- Floor of a 300 × 518 mm welding power source; 21 kg of power parts stand on it.
- Datum: middle of the front edge; x right, y to the rear.
- Seven spacer feet below, with M6 screws from underneath: x = ±80 at y = 58, 216, 488; and (0, 338).
- Units, four M5 screws each from above: inverter (−62, 338) and rectifier (62, 338), ±49 × ±90; transformer (−55, 150), ±63 × ±40; choke (80, 150), ±43 × ±36.
- Current sensor: 4.2 mm tapping screws at x = 22.5, y = 114 and 186.
- Three M4 earth points: x = −128, y = 340, 390, 440.
- End walls, 297 mm wide, stand on it with lips 20 mm deep.
- Side sheets, 1.5 mm, close flush at x = ±150, each with a tapping screw at y = 259, 12 mm up.
- 200 a year.

The load is spread over seven feet, so thin sheet will do if every screw has real thread. This is 1.5 mm DC01, laser-cut and bent. M4, M5 and M6 clinch nuts take earth wires, power units and feet; 1.5 mm alone would hold barely two turns of an M5 thread. Of the units, only the light current sensor is held by tapping screws, in 3.3 mm holes.

The seventh foot, at (0, 338), stands between inverter and rectifier, the heavier pair.

Both long sides turn up 20 mm. These flanges stiffen the floor and take the side sheets' screws. They stop 22 mm short of each end, so that the end walls' 20 mm lips fit in and can be spot-welded down flat. Over its flanges the floor is 297 mm wide; with 1.5 mm of sheet on each side the case comes to 300.

Without its holes the floor would be a blank to which nothing can be screwed. It has 30, at the brief's places: for clinch nuts, seven holes of 8.7 mm (M6), sixteen of 6.4 mm (M5) and three of 5.4 mm (M4); for tapping screws, four of 3.3 mm, two under the current sensor and one in each flange.

The part in build123d (millimetres):

```python
"""Welder floor. The origin is the middle of its underside, 259 mm behind the brief's datum; x and y run the same way."""

import math
from collections import defaultdict, namedtuple
from functools import cache
from build123d import *

DECK_Z = 143
CHASSIS_W = 300
Case = namedtuple("Case", "w l h y z")
SHEET = 1.5
LIP = 20
BUFFER_H = 6
WELDER = Case(CHASSIS_W, 518, 488, 512, DECK_Z + BUFFER_H)


def chamfered(profile):
    """A turned profile of (r, z) or (r, z, chamfer), with its chamfers drawn out."""
    points = []
    for k, (r, z, *size) in enumerate(profile):
        for other in (profile[k - 1], profile[(k + 1) % len(profile)]) if size else ():
            share = size[0] / math.dist((r, z), other[:2])
            points.append((r + (other[0] - r) * share, z + (other[1] - z) * share))
        points += [] if size else [(r, z)]
    return points


def turned(profile):
    return Solid.revolve(Face(Wire.make_polygon([(r, 0, z) for r, z in chamfered(profile)])), 360, Axis.Z)


def block(x0, x1, y0, y1, z0, z1):
    return Solid.make_box(x1 - x0, y1 - y0, z1 - z0, Plane(origin=(x0, y0, z0)))


def flange(a, b, t, *legs):
    """A flange on the edge a to b of a sheet that lies on z = 0, left of that edge. A leg is (angle, straight length); the inner radius is t."""
    a, b = Vector(*a), Vector(*b)
    ahead, up, at, sides = (b - a).normalized().cross(Vector(0, 0, 1)), Vector(0, 0, 1), a + Vector(0, 0, t / 2), ([], [])
    ends = [Edge.make_line(a, a + up * t)]
    for angle, straight in legs:
        way, turn = math.copysign(1, angle), math.radians(abs(angle))
        centre = at + up * (way * 1.5 * t)
        spokes = [ahead * math.sin(turn * k / 2) - up * (way * math.cos(turn * k / 2)) for k in range(3)]
        ahead, up = ahead * math.cos(turn) + up * (way * math.sin(turn)), spokes[2] * -way
        for edges, r in zip(sides, (1.5 * t + way * t / 2, 1.5 * t - way * t / 2)):
            arc = [centre + spoke * r for spoke in spokes]
            edges += [Edge.make_three_point_arc(*arc), Edge.make_line(arc[2], arc[2] + ahead * straight)]
        at = centre + spokes[2] * (1.5 * t) + ahead * straight
    ends.append(Edge.make_line(at - up * (t / 2), at + up * (t / 2)))
    return Solid.extrude(Face(Wire(ends + sides[0] + sides[1])), b - a)


def pan(w, l, t, heights, inset=0):
    """The floor and the flanges of a pan of those outside sizes, about the origin. heights: at -y, +x, +y and -x; 0 for none."""
    margin = [2 * t * bool(h) for h in heights]
    x0, x1, y0, y1 = -w / 2 + margin[3], w / 2 - margin[1], -l / 2 + margin[0], l / 2 - margin[2]
    corners = [Vector(x0, y0), Vector(x1, y0), Vector(x1, y1), Vector(x0, y1)]
    solids = [block(x0, x1, y0, y1, 0, t)]
    for k, height in enumerate(heights):
        a, b = corners[k], corners[(k + 1) % 4]
        step = (b - a).normalized() * inset
        solids += [flange(a + step, b - step, t, (90, height - 2 * t))] if height else []
    return solids


Bore = namedtuple("Bore", "kind at way d depth")
BORES = defaultdict(list)
CLINCH_HOLE, TAPPING_PILOT = {4: 5.4, 5: 6.4, 6: 8.7}, 3.3
# Places from the brief's datum
FEET = [(x, y) for y in (58, 216, 488) for x in (-80, 80)] + [(0, 338)]
UNITS = ((-62, 338, 49, 90), (62, 338, 49, 90), (-55, 150, 63, 40), (80, 150, 43, 36))  # inverter, rectifier, transformer and choke: the middle, and how far from it the screws stand
UNIT_SCREWS = [(x + i * dx, y + j * dy) for x, y, dx, dy in UNITS for i in (-1, 1) for j in (-1, 1)]
EARTH_POINTS = [(-128, y) for y in (340, 390, 440)]
SENSOR_SCREWS = [(22.5, y) for y in (114, 186)]
SIDE_SCREW_Y, SIDE_SCREW_Z = 259, 12  # one in each flange
for d, spots in ((CLINCH_HOLE[6], FEET), (CLINCH_HOLE[5], UNIT_SCREWS), (CLINCH_HOLE[4], EARTH_POINTS), (TAPPING_PILOT, SENSOR_SCREWS)):
    BORES["Welder floor"] += [Bore("drill", Vector(x, y - WELDER.l / 2, SHEET), Vector(0, 0, -1), d, SHEET) for x, y in spots]
BORES["Welder floor"] += [Bore("drill", Vector(side * (WELDER.w / 2 - SHEET), SIDE_SCREW_Y - WELDER.l / 2, SIDE_SCREW_Z), Vector(-side, 0, 0), TAPPING_PILOT, SHEET) for side in (-1, 1)]
PITCH = {2: 0.4, 2.5: 0.45, 3: 0.5, 4: 0.7, 5: 0.8, 6: 1, 8: 1.25, 12: 0.75, 20: 1.5, 25: 1.5, 50: 2}
DRILL_POINT = 118


def drilled_depth(bore):
    return bore.depth + 2.5 * PITCH[bore.d]


def bore_solid(bore, draft=0):
    r, depth = bore.d / 2, bore.depth
    if bore.kind in ("tap", "dowel"):
        core, deep = r - (PITCH[bore.d] / 2 if bore.kind == "tap" else 0.1), drilled_depth(bore)
        profile = [(r, -0.5), (r, depth), (core, depth), (core, deep), (0, deep + core / math.tan(math.radians(DRILL_POINT / 2))), (0, -0.5)]
    elif bore.kind == "sink":
        profile = [(r + 1, -1), (0, r), (0, -1)]
    else:
        end = depth + (0 if bore.kind == "flat" else 0.6)
        mouth, far = (r + end * draft, r) if bore.kind == "flat" else (r, r + end * draft)
        profile = [(mouth, -0.6), (far, end), (0, end), (0, -0.6)]
    return Plane(bore.at, z_dir=bore.way).location * turned(profile)


def holes(piece, draft=0):
    return [bore_solid(bore, draft) for bore in BORES[piece]]


@cache
def make_case_floor(name, case):
    with BuildPart() as part:
        add(pan(case.w - 2 * SHEET, case.l, SHEET, (0, LIP, 0, LIP), inset=LIP + 2))
        add(holes(name), mode=Mode.SUBTRACT)
    return part.part


result = make_case_floor('Welder floor', WELDER)
```
